We need the removable middle section of a transfer cart's deck; the battery sits below it. Take the middle of the opening as datum, x along the cart.

The opening is 1,424 mm long and the deck 2,000 mm wide. The adjoining plates stand 10 mm above the frame, and yours must lie flush with them. It rests on two beams, at y 640 to 780 each side, with M10 threads at x ±220 and ±660, y ±710, and on the frame's side channels, at y 925 to 985 each side. Five cross ribs, 84 kg together, will be joined underneath at 330 mm pitch, with 310 mm between faces.

Base frames of 3,200 x 1,800 mm bring 10 t, with a shock factor of 1.5; an uneven one may bear on only 990 mm of its length. They slide about, so nothing may stand proud. Fitters lift the section off by crane. Indoor dust. 100 a year.

The plate has to carry load, lie flush and come off often. I laser-cut it from S235, 1,416 x 2,000 x 10 mm, which leaves 4 mm at each joint.

On 990 x 1,800 mm of an uneven base frame, 147 kN is 83 kPa. Across the 310 mm between ribs that bends the plate to about 40 MPa, so the flush height of 10 mm is also thick enough.

Eight 11 mm holes match the threads in the beams. Their 90° countersinks are 22.4 mm across, so the screw heads sink flush and nothing catches a sliding load.

The plate weighs 222 kg, or about 306 kg with its ribs. Four M12 holes at x ±495, y ±560 take lifting eyes, each carrying about 0.75 kN in a level, vertical lift. They are threaded straight into the plate, so no lug stays on the deck.

The model, in build123d:

```python
"""Middle deck plate."""

from build123d import *

DECK_W = 2000
DECK_T = 10
DECK_SEAMS, DECK_JOINT = (-900, 520), 4  # the plate between the seams lifts off over the battery
HATCH_L = DECK_SEAMS[1] - DECK_SEAMS[0] - DECK_JOINT
CLEAR = {3: 3.4, 4: 4.5, 5: 5.5, 6: 6.6, 8: 9, 10: 11, 12: 13.5, 20: 22}  # ISO 273 clearance holes
BEAM_IN = 640
BEAM_OUT = 780
BEAM_Y = (BEAM_IN + BEAM_OUT) / 2
HATCH_SCREW_PITCH, HATCH_SINK, HATCH_EYES = 440, 22.4, (990, 1120)  # ISO 10642 M10 heads, flush; M12 holes for lifting eyes
HATCH_SCREW_X = [(k - 1.5) * HATCH_SCREW_PITCH for k in range(4)]
LOW = (Align.CENTER, Align.CENTER, Align.MIN)
BOTH = (-1, 1)
HATCH_SCREWS = [(x, s * BEAM_Y) for s in BOTH for x in HATCH_SCREW_X]
HATCH_EYE_HOLES = [(u * HATCH_EYES[0] / 2, v * HATCH_EYES[1] / 2) for u in BOTH for v in BOTH]

with BuildPart() as plate:
    Box(HATCH_L, DECK_W, DECK_T, align=LOW)
    with Locations(*[(x, y, DECK_T) for x, y in HATCH_SCREWS]):
        CounterSinkHole(CLEAR[10] / 2, HATCH_SINK / 2, counter_sink_angle=90)
    with Locations(*HATCH_EYE_HOLES):
        Hole(6)

result = plate.part
```
